The upper body of a cat toy, 60,000 a year. Datum: floor centre, z up, mm. It closes on a round base, radius 100 at z 3, whose lip has radius 97.9 up to z 5.5. Four 2.6 screws rise 6 past seats at z 35, in 5.5 sockets at (±44, 58) and (±46, −61). A lure sweeps at radius 88, below z 16.5, and must show only toward ±X, where the deck over it, top z 22, ends at x ±63.7. Fit a 13.2 button at (0, 31.5), its 15.8 flange topping at z 52.2, with a 1.6 key toward −Y; a 4 lamp at (0, 53); an oval lens, 10.6 by 8, at (0, 82.6), screwed at (±9.5, 81), z 30. Stop the battery door's nut at (−38, −48.5) rising past z 29, and clear its 2.5 screw, which reaches z 30.6. A motor reaches z 52.1 at (34, −8). A cat stands on top: 60 N.

The shell must carry a cat, show the lure on two sides and locate everything in the top. It is moulded in ABS, 1.8 mm thick, which gives a glossy skin and takes thread-forming screws.

A shallow crown 60 mm high clears the motor. Two hollows of 42 mm radius cut down toward ±X and leave a bridge between them. In each lies a window of about 103 by 28 mm, drafted 1 degree so that the mould halves meet there. The bridge's sides come down to the deck at z 22, so part of the 60 N goes straight into it.

Inside, four 5.2 mm bosses with gussets enter the sockets. The button's guide is 13.9 mm wide with a slot for the key, and its seat at z 52.6 leaves the flange 0.4 mm free. The lamp hole is 4.5 mm with a cone to lead the lamp in. Two more bosses take the lens, and a post ending at z 29 shuts the nut in.

CAD program (CadQuery, mm):

```python
"""Shell."""

import math
import cadquery as cq


def sin(angle):
    return math.sin(math.radians(angle))


def cos(angle):
    return math.cos(math.radians(angle))


def tan(angle):
    return math.tan(math.radians(angle))


def polar(radius, angle, centre=(0, 0)):
    return centre[0] + radius * cos(angle), centre[1] + radius * sin(angle)


SHELL_WALL = 1.8
CHASSIS_WALL = 1.6
THIN_WALL = 1.4
RIB = 1.2
DRAFT, RIB_DRAFT = 1, 0.5
LEAD_IN = 0.3
PILOT_D = 2.1
SCREW_CLEAR_D = 2.9
BOSS_D = 5.2
RADIUS, CROWN_R, CREASE_R = 100, 79, 10
HEIGHT, SEAM_Z = 60, 3
SHOULDER_R, SHOULDER_Z = 51, 2  # the shoulder's arc and the height of its centre
SHOULDER_X = RADIUS - SHOULDER_R
CREASE_Z = SHOULDER_Z + math.sqrt(SHOULDER_R**2 - (CROWN_R - SHOULDER_X) ** 2)
SPHERE_R = (CROWN_R**2 + (HEIGHT - CREASE_Z) ** 2) / (2 * (HEIGHT - CREASE_Z))
SPHERE_Z = HEIGHT - SPHERE_R
SCOOP_R, SCOOP_CENTRE, SCOOP_LEAN, SCOOP_BLEND = 42, (105.2, 51), 3, 1.5
WINDOW_X, WINDOW_BLEND = 91.5, 1
WINDOW_ARCS = ((83, 28), (41, 49), (4.2, 150), (17.5, 180))  # radius and end angle, from the rim round to the bridge
BUTTON_Y = 31.5
BUTTON_D = 13.3
BUTTON_GAP = 0.3
BUTTON_HOLE_BLEND = 1.2
BUTTON_SEAT_Z = 52.6
BUTTON_KEY = 1.6
LAMP_Y = 53
LAMP_HOLE_D = 4.5
LENS_Y, LENS_D = 82.6, 10.6
LENS_TILT = math.degrees(math.asin((LENS_Y - SHOULDER_X) / SHOULDER_R))
LENS_Z = SHOULDER_Z + SHOULDER_R * cos(LENS_TILT)
LENS_GAP = 0.1
LENS_SEAT_Z = 30
LENS_SCREWS = ((-9.5, -1.6), (9.5, -1.6))
DECK_TOP = 22
DECK_Z = DECK_TOP - CHASSIS_WALL
TOWERS = ((44, 58), (-44, 58), (46, -61), (-46, -61))
TOWER_Z = 35
BAY_Y = -48.5
DOOR_SCREW_X = -38
DOOR_BOSS_Z = 24.6
KEEPER = 0.5
NUT_HEIGHT = 2
NUT_FLOAT = 0.5
NUT_Z = DOOR_BOSS_Z + KEEPER + THIN_WALL


def post(d, root, tip, draft=RIB_DRAFT):
    """A round post, or the room of a core pin: d across at its tip, and wider toward its root."""
    radii = (d / 2 + abs(tip - root) * tan(draft), d / 2)
    low, high = radii if tip > root else radii[::-1]
    return cq.Workplane(obj=cq.Solid.makeCone(low, high, abs(tip - root), cq.Vector(0, 0, min(root, tip))))


def block(length, width, root, tip, draft=RIB_DRAFT):
    """A rib or pocket: length by width at its tip, and larger toward its root."""
    return drawn(lambda more: cq.Workplane().rect(length + 2 * more, width + 2 * more), root, tip, draft)


def turned(*points):
    """The solid of revolution of an outline of (radius, z) points."""
    return cq.Workplane("XZ").polyline(points).close().revolve(360, (0, 0, 0), (0, 1, 0))


def pilot(d, mouth, floor, draft=0):
    """A cored hole with a lead-in at its mouth; d across at half its depth."""
    way, taper = math.copysign(LEAD_IN, floor - mouth), abs(floor - mouth) / 2 * tan(draft)
    return turned((0, mouth), (d / 2 + taper + LEAD_IN, mouth), (d / 2 + taper, mouth + way), (d / 2 - taper, floor), (0, floor))


def drawn(outline, root, tip, draft=DRAFT):
    """An outline drawn from its root to its tip with draft; outline(grow) gives its wire."""
    sections = [
        outline(grow).val().translate(cq.Vector(0, 0, z))
        for z, grow in ((root, abs(tip - root) * tan(draft)), (tip, 0))
    ]
    return cq.Workplane(obj=cq.Solid.makeLoft(sections, True))


def crown_z(radius, inset=0):
    return SPHERE_Z + math.sqrt((SPHERE_R - inset) ** 2 - radius**2)


def shoulder_r(z, inset=0):
    return SHOULDER_X + math.sqrt((SHOULDER_R - inset) ** 2 - (z - SHOULDER_Z) ** 2)


def dome(inset=0):
    """A spherical crown on a round shoulder, with a soft crease between them."""
    # the crease's arc touches the crown at the angle steep and the shoulder at the angle flat
    crown, shoulder = SPHERE_R - CREASE_R, SHOULDER_R - CREASE_R
    apart = math.hypot(SHOULDER_X, SHOULDER_Z - SPHERE_Z)
    steep = math.degrees(
        math.atan2(SHOULDER_Z - SPHERE_Z, SHOULDER_X)
        - math.acos((crown**2 + apart**2 - shoulder**2) / (2 * crown * apart))
    )
    crease = polar(crown, steep, (0, SPHERE_Z))
    flat = math.degrees(math.atan2(crease[1] - SHOULDER_Z, crease[0] - SHOULDER_X))
    return (
        cq.Workplane("XZ")
        .moveTo(0, HEIGHT - inset)
        .threePointArc(
            polar(SPHERE_R - inset, (90 + steep) / 2, (0, SPHERE_Z)),
            polar(SPHERE_R - inset, steep, (0, SPHERE_Z)),
        )
        .threePointArc(
            polar(CREASE_R - inset, (steep + flat) / 2, crease),
            polar(CREASE_R - inset, flat, crease),
        )
        .threePointArc(
            polar(SHOULDER_R - inset, flat / 2, (SHOULDER_X, SHOULDER_Z)),
            (shoulder_r(SEAM_Z, inset), SEAM_Z),
        )
        .lineTo(0, SEAM_Z)
        .close()
        .revolve(360, (0, 0, 0), (0, 1, 0))
    )


def scoops(grow=0):
    """The two hollows that run along Y and leave the bridge and the rims."""
    radius = SCOOP_R + grow
    side, bottom = polar(radius, 180 + SCOOP_LEAN, SCOOP_CENTRE), polar(radius, 270, SCOOP_CENTRE)
    top = polar(HEIGHT / 2, 90 + SCOOP_LEAN, side)
    return (
        cq.Workplane("XZ")
        .moveTo(*side)
        .threePointArc(polar(radius, 225 + SCOOP_LEAN / 2, SCOOP_CENTRE), bottom)
        .lineTo(bottom[0], top[1])
        .lineTo(*top)
        .close()
        .extrude(RADIUS, both=True)
        .mirror("YZ", union=True)
    )


def window_outline(grow):
    point, start, arcs = (WINDOW_X + grow, 0), 0, []
    for radius, end in WINDOW_ARCS:
        centre = polar(-(radius + grow), start, point)
        middle, point = polar(radius + grow, (start + end) / 2, centre), polar(radius + grow, end, centre)
        arcs.append((middle, point))
        start = end
    rim = arcs[0][1]
    outline = cq.Workplane().moveTo(rim[0], -rim[1]).threePointArc((WINDOW_X + grow, 0), rim)
    for middle, end in arcs[1:]:
        outline = outline.threePointArc(middle, end)
    outline = outline.lineTo(point[0], -point[1])
    for i in range(len(arcs) - 1, 0, -1):
        middle, end = arcs[i][0], arcs[i - 1][1]
        outline = outline.threePointArc((middle[0], -middle[1]), (end[0], -end[1]))
    return outline.close()


def windows(grow=0, bottom=SEAM_Z):
    """The two lens-shaped openings, true to size at the deck and drafted upward."""
    return drawn(
        lambda more: window_outline(grow + more + (bottom - DECK_Z) * tan(DRAFT)), HEIGHT, bottom
    ).mirror("YZ", union=True)


def skin():
    """The outside of the toy."""
    solid = dome().cut(scoops())
    solid = solid.faces("(%CYLINDER or %PLANE) and (not <Z)").edges("not %LINE").fillet(SCOOP_BLEND)
    solid = solid.cut(windows())
    left, right = (
        cq.selectors.BoxSelector((side * 80, -45, SEAM_Z + 1), (side * 95, 45, 25), boundingbox=True)
        for side in (-1, 1)
    )
    return solid.edges(left + right).fillet(WINDOW_BLEND)


def shell_room():
    """The hollow of the shell; the sides of the bridge come down to the deck."""
    return dome(SHELL_WALL).cut(scoops(SHELL_WALL)).cut(windows(SHELL_WALL, DECK_TOP))


def lens_column(grow, bottom):
    """The lens's oval, drawn straight along the shell's pull."""
    top = LENS_Z + LENS_D / 2

    def oval(more):
        return cq.Workplane().ellipse(LENS_D / 2 + grow + more, LENS_D / 2 * cos(LENS_TILT) + grow + more)

    return drawn(lambda more: oval(more - LENS_D / 2 * tan(RIB_DRAFT)), bottom, top, RIB_DRAFT)


def lens_hole():
    return lens_column(LENS_GAP, LENS_SEAT_Z).translate((0, LENS_Y, 0))


lens_bosses = [(x, LENS_Y + y) for x, y in LENS_SCREWS]
nut_stop_z = NUT_Z + NUT_HEIGHT + NUT_FLOAT
button_hole_d = BUTTON_D + 2 * BUTTON_GAP

# bosses, gussets and the button's guide
inner = post(button_hole_d + 2 * RIB, HEIGHT, BUTTON_SEAT_Z).translate((0, BUTTON_Y, 0))
for x, y in TOWERS:
    tower = post(BOSS_D, HEIGHT, TOWER_Z).union(block(BOSS_D + 5, 1, HEIGHT, TOWER_Z + 3))
    inner = inner.union(tower.translate((x, y, 0)))
for x, y in lens_bosses:
    boss = post(BOSS_D - 0.4, HEIGHT, LENS_SEAT_Z).cut(pilot(PILOT_D, LENS_SEAT_Z, CREASE_Z, RIB_DRAFT))
    inner = inner.union(boss.translate((x, y, 0)))
# shuts the door's nut in
nut_stop = post(BOSS_D - 0.4, HEIGHT, nut_stop_z).cut(post(SCREW_CLEAR_D, nut_stop_z, HEIGHT))
inner = inner.union(nut_stop.translate((DOOR_SCREW_X, BAY_Y, 0)))
inner = inner.intersect(dome(SHELL_WALL / 2))

shell = skin().cut(shell_room()).union(inner)
shell = shell.cut(post(button_hole_d, BUTTON_SEAT_Z - 1, HEIGHT).translate((0, BUTTON_Y, 0)))
shell = shell.edges(cq.selectors.NearestToPointSelector((0, BUTTON_Y, crown_z(BUTTON_Y)))).fillet(BUTTON_HOLE_BLEND)
shell = shell.cut(
    cq.Workplane(
        obj=cq.Solid.makeCone(
            button_hole_d / 2 + LEAD_IN,
            button_hole_d / 2 - LEAD_IN,
            2 * LEAD_IN,
            cq.Vector(0, BUTTON_Y, BUTTON_SEAT_Z),
        )
    )
)
shell = shell.cut(
    block(BUTTON_KEY + 0.4, 4, BUTTON_SEAT_Z - 1, BUTTON_SEAT_Z + 2.4).translate((0, BUTTON_Y - button_hole_d / 2, 0))
)
shell = shell.cut(
    cq.Workplane(origin=(0, LAMP_Y, crown_z(LAMP_Y))).circle(LAMP_HOLE_D / 2).extrude(2 * SHELL_WALL, both=True)
)
# leads the lamp in
lamp_seat = cq.Location(
    (0, LAMP_Y, crown_z(LAMP_Y, SHELL_WALL)), (1, 0, 0), -math.degrees(math.asin(LAMP_Y / SPHERE_R))
)
lamp_lead = cq.Solid.makeCone(LAMP_HOLE_D / 2 + 1, LAMP_HOLE_D / 2 - 1, 2, cq.Vector(0, 0, -1))
shell = shell.cut(cq.Workplane(obj=lamp_lead.moved(lamp_seat)))
shell = shell.cut(lens_hole())
for x, y in TOWERS:
    floor = crown_z(math.hypot(x, y) + PILOT_D / 2, SHELL_WALL) + 0.3
    shell = shell.cut(pilot(PILOT_D, TOWER_Z, floor, RIB_DRAFT).translate((x, y, 0)))

result = shell
```
